A ladder hinge turns on this axle, which also holds its two outer plates together for life. The plates are 2.5 mm steel with 10.1 mm holes, 20.6 mm apart over their outer faces; between them a bush of 10.1 mm bore and 15.6 mm length carries the turning disc and keeps the plates apart. When the locked hinge is loaded, the disc pulls sideways on the axle with 9.9 kN. The ladder is used indoors and in dry weather outdoors, and 300,000 axles are needed a year.

The load shears the axle at two planes, beside the plates. At the holes' 10.1 mm diameter each plane has 80 mm², so 9.9 kN gives 62 MPa, which soft steel bears easily. C10C is chosen because it can be cold headed in these numbers and then riveted over. Zinc plating protects it.

The pin goes in at 10 mm and swells to fill the holes as it is set, which removes play between axle and plates. Both heads end up 14 mm across and 2.5 mm high, 2 mm wider than the hole all round. A dimple 5 mm across in the tail helps the metal spread outward. The shank needs no shoulders, because the bush takes the riveting force and keeps the plates from pinching the disc.

CAD program (OpenSCAD, mm):

```openscad
/* Axle, drawn as set: it has swelled and fills its holes. */

$fn = 96;

STILE_T = 24;
WALL = 1.5;  // of the ladder's stile, a tube STILE_T thick that the hinge's plates fit into
FIT = 0.1;
PLAY = 0.2;
FACE = STILE_T / 2 - WALL - PLAY;
AXLE_HEAD = [14, 2.5];
AXLE_HOLLOW = 5;
AXLE_D = 10;
d = AXLE_D + FIT;
grip = 2 * FACE;
head = AXLE_HEAD;
hollow = AXLE_HOLLOW;
crown = 0.8;

// A head that stands on z = 0, its outer rim rounded
module axle_head() {
    r = head[0] / 2;
    h = head[1];
    round_r = crown * h;
    rotate_extrude()
        polygon(concat(
            [[0, 0], [r, 0]],
            [for (i = [0 : 24])
                let (a = 90 * i / 24)
                [r - round_r + round_r * cos(a), h - round_r + round_r * sin(a)]],
            [[0, h]]
        ));
}

module pin() {
    difference() {
        union() {
            // the shank runs halfway into each head
            cylinder(h = grip + head[1], d = d, center = true);
            for (side = [0, 1])
                mirror([0, 0, side])
                    translate([0, 0, grip / 2])
                        axle_head();
        }
        translate([0, 0, grip / 2 + head[1]])
            sphere(d = hollow);
    }
}

pin();
```
